After every cut, a pair of snips has to open by itself. This part does that, from a place between the two handles' cheeks, which stand 8.6 mm apart.

The datum is the handles' hinge screw, which carries a nylon sleeve 10 mm in diameter and 8 mm long. The two blade tails end in round eyes of 14 mm diameter. When shut, the eyes are centred 30 mm behind the screw and 12.5 mm to each side. When open, they are 26 mm behind and 19.4 mm to each side. Push them apart. On each tail, a lug begins 33 mm behind the screw when shut, and must not be touched.

The handles swing 28 degrees, plus 2 degrees of overtravel past shut. The torque between them should be at least 200 N mm when open and at most 750 N mm when shut. It gets rain, grit and oil. We need 50,000 a year.

Two eyes swinging about one screw suggest a torsion coil round that screw, with a leg on each eye. I wind it from 1.8 mm spring wire. Shut, as drawn, it has about 3.5 turns at 12.4 mm mean diameter. The bore is then 10.6 mm, which leaves room on the 10 mm sleeve, and the coil is 8.2 mm high between cheeks 8.6 mm apart. From free to shut the coil tightens by 53 degrees, which takes about 0.5 mm off the bore, so it must be wound to a bore of 11.1 mm. Wound to 10.6 mm, it would all but grip the sleeve.

The legs are 30.5 mm long. They reach past the point where they bear on the eyes, yet end before the lugs.

The rate is about 11.8 N mm a degree. The coil is wound with its legs wider than they sit, for 25 degrees of preload, so it gives 295 N mm open and 55 × 11.8 = 650 N mm at the end of the overtravel. Bending stress there is about 1270 MPa, high but usual for this wire. Closing winds the coil up, the direction in which it is strongest. It is blackened and oiled.

The model, in CadQuery:

```python
"""Spring, drawn as it sits when shut, not as wound."""

import math
import cadquery as cq

PIVOT_X = 24  # pivot between the handles
TAIL_X, TAIL_Y = 54, 12.5  # pivots between tails and handles
ARM = TAIL_X - PIVOT_X
EYE_R = 7
WIRE = 1.8
COIL_R = 6.2
COIL_PITCH = 1.83
COILS = 3.5
LEG, LEG_Y = ARM + 0.5, TAIL_Y - EYE_R - WIRE / 2  # each leg passes the crest of its eye, and ends clear of the lug
LEG_TURN = math.degrees(math.asin((LEG_Y - COIL_R) / ARM))
COIL_TURNS = COILS - LEG_TURN / 180
COIL_H = COIL_TURNS * COIL_PITCH

coil = cq.Wire.makeHelix(COIL_PITCH, COIL_H, COIL_R, center=cq.Vector(0, 0, -COIL_H / 2), lefthand=True)
path = coil.rotate(cq.Vector(0, 0, 0), cq.Vector(0, 0, 1), -90 - LEG_TURN)
spring = (
    cq.Workplane(cq.Plane(origin=path.startPoint(), normal=path.tangentAt(0)))
    .circle(WIRE / 2)
    .sweep(path, isFrenet=True)
)

ends = sorted(spring.faces("%PLANE").vals(), key=lambda f: f.Center().z)
for end, side in zip(ends, (-1, 1)):
    turn = math.radians(side * LEG_TURN)
    leg = cq.Solid.extrudeLinear(end, cq.Vector(LEG * math.cos(turn), LEG * math.sin(turn), 0))
    spring = spring.union(cq.Workplane(obj=leg))

result = spring
```
